Two carbon strips, 8 mm wide, carry the bending in each outer panel of a small aircraft's wing. They need something between them that holds them apart and takes the shear.

Along the spar, measured from the panel joint, the strips run from 14 to 858 mm. The gap between them is 18.7 mm at the inner end, 16.5 halfway and 12.1 at the outer end. Foam ribs butt against the spar's rear face.

In a hard landing the shear is about 200 N over most of the length. Near the joint it rises to about 900 N between 15 and 114 mm, where the wing joiner's socket sits. There a nylon tongue 4.5 mm thick is bonded to the rear face as well and shares the load. The socket lies in a groove in the tongue's back, which leaves 2.7 mm of nylon at mid-height. Every gram counts. The yearly need is 120, and both sides of the aircraft should use the same piece.

Spruce is light, stiff, bonds well to carbon and can be laser-cut from sheet, so the tapering outline costs nothing extra. A flat piece without a front or back also serves both wings.

The thickness is 4 mm, half the strips' width. Away from the joint, even at the 12.1 mm end, 200 N over 12.1 x 4 mm is 4.1 MPa on average, which spruce takes. Beside the socket the web alone would see 900 / 75 = 12 MPa, too much. With the tongue bonded to it, the two are 6.7 mm thick at the socket's groove. Over 18.7 x 6.7 mm the average falls to 7.2 MPa, not counting the wall of the socket glued in there. That is about what spruce bears in shear, so this spot must be load-tested.

The web is 844 mm long, like the strips, and its height follows the gap between them. It sits flush with their rear edges, which gives the ribs and the tongue one flat face to bond to.

The model, in build123d:

```python
"""Outer web."""

import math
from build123d import *

TE, TE_HALF = 265, 1.2  # straight trailing edge and half its thickness
WING_SHAPE = {1: (0.15, 0.24, 0.155, 0.22), -1: (0.11, 0.013, 0.057, 0.019)}  # flat-bottomed 10% section
JOINT_X, JOINT_LE = 720, 17  # panel joint, and how far the leading edge has swept back there
OUTER_END = 870
OUTER_SWEEP = (46, 40)  # straight and cubic part of the leading edge's sweep
SKIN = {"centre": 1.0, "outer": 0.9}
SPAR_Y, SPAR_TIP_Y = 90, 145
SPAR_SWEEP = math.degrees(math.atan2(SPAR_TIP_Y - SPAR_Y, OUTER_END))
SPARS = {"centre": (10, 2, -706, 706), "outer": (8, 1.5, 14, 858)}  # width, cap thickness, from, to
WEBS = {"centre": 6, "outer": 4}  # flush with the caps' rear edges
CAP_BOND = {"centre": {1: 0.43, -1: 0.16}, "outer": {1: 0.43, -1: 0.28}}  # structural adhesive between the middle of each cap and its skin, all along the spar
HINGE_Y = 215
SPAR_AT = {"centre": Pos(0, SPAR_Y, 0) * Rot(0, 0, -90), "outer": Pos(0, SPAR_Y, 0) * Rot(0, 0, SPAR_SWEEP - 90)}  # own y along the spar, own x forward


def spot(at, x=0, y=0, z=0):
    return list((at * Pos(x, y, z)).position)


class Foil:
    """An aerofoil across x, from leading edge le to trailing edge te. hinge: (y, height above, height below) that it is scaled to meet."""

    def __init__(self, le, te, shape, blunt, hinge=None, most=2.0, rise=0):
        self.le, self.te, self.shape, self.blunt, self.rise, self.scale = le, te, shape, blunt, rise, {1: 1, -1: 1}
        if hinge:
            y, *heights = hinge
            edge = blunt * (y - le) / (te - le)
            self.scale = {side: min((h - edge) / (self.height(y, side) - edge), most) if le < y else most for side, h in zip((1, -1), heights)}

    def height(self, y, side, inset=0):
        u = max((y - self.le) / (self.te - self.le), 0)
        a, b, c, d = self.shape[side]
        bulge = math.sqrt(u) * (1 - u) * (a * (1 - u) ** 3 + 3 * b * u * (1 - u) ** 2 + 3 * c * u * u * (1 - u) + d * u ** 3)
        return self.scale[side] * (self.te - self.le) * bulge + self.blunt * u - (inset * math.hypot(1, self.slope(y, side)) if inset else 0)

    def slope(self, y, side):
        return (self.height(y + 0.01, side) - self.height(y - 0.01, side)) / 0.02

    def points(self, x, side, inset, end, nose):
        first, last = self.le + nose, end or self.te
        ys = [first + (last - first) * (k / 12) ** 2 for k in range(1, 13)]
        return [Vector(x, first, self.rise), *(Vector(x, y, self.rise + side * self.height(y, side, inset)) for y in ys)]

    def face(self, x, inset=0, end=None, nose=2):
        """The whole section, or the room that lies inset within it, back to y = end."""
        upper, lower = (self.points(x, side, inset, end, nose * inset) for side in (1, -1))
        line = upper[::-1] + lower[1:]
        return Face(Wire([Edge.make_spline(line, parameters=list(range(len(line)))), Edge.make_line(line[-1], line[0])]))

    def half(self, x, side, inset, past):
        """One side's section, run on with draft past the chord plane."""
        line = self.points(x, side, inset, self.te - 1.2 * inset, 1.1 * inset)
        a, b = line[0], line[-1]
        rim = Wire.make_polygon([b, (x, b.Y + past / 10, -side * past), (x, a.Y - past / 10, -side * past), a], close=False)
        return Face(Wire([Edge.make_spline(line, parameters=list(range(len(line)))), *rim.edges()]))


def centre_foil(x):
    return Foil(JOINT_LE * (x / JOINT_X) ** 2, TE, WING_SHAPE, TE_HALF)


HINGE_TOP, HINGE_BOTTOM = (centre_foil(JOINT_X).height(HINGE_Y, side) for side in (1, -1))


def outer_foil(x):
    t = x / OUTER_END
    return Foil(JOINT_LE + OUTER_SWEEP[0] * t + OUTER_SWEEP[1] * t ** 3, TE, WING_SHAPE, TE_HALF, (HINGE_Y, HINGE_TOP, HINGE_BOTTOM))


FOILS = {"centre": centre_foil, "outer": outer_foil}


def skin_line(panel, at, span, side, depth=0):
    """Three points of the arc that runs depth under the inside of a skin, along a spar or stringer."""
    stations = [(t, *spot(at, 0, t)[:2]) for t in (span[0], sum(span) / 2, span[1])]
    return [(t, side * (FOILS[panel](x).height(y, side, SKIN[panel]) - depth)) for t, x, y in stations]


def spar_line(panel, side, depth):
    return skin_line(panel, SPAR_AT[panel], SPARS[panel][2:], side, depth)


def web_lines(panel):
    return [spar_line(panel, side, CAP_BOND[panel][side] + SPARS[panel][1]) for side in (1, -1)]


def strip_face(upper, lower, straight=0.02):
    """The face between two flat arcs of three points each; one that bows less than straight is a line."""
    def edge(points):
        a, middle, b = (Vector(0, *p) for p in points)
        return Edge.make_three_point_arc(a, middle, b) if (middle - (a + b) / 2).length > straight else Edge.make_line(a, b)

    top, bottom = edge(upper), edge(lower[::-1])
    return Face(Wire([top, Edge.make_line(top @ 1, bottom @ 0), bottom, Edge.make_line(bottom @ 1, top @ 0)]))


def spar_layer(upper, lower, width):
    with BuildPart() as part:
        extrude(strip_face(upper, lower), width / 2, (1, 0, 0), both=True)
    return part.part


result = spar_layer(*web_lines('outer'), WEBS['outer'])
```
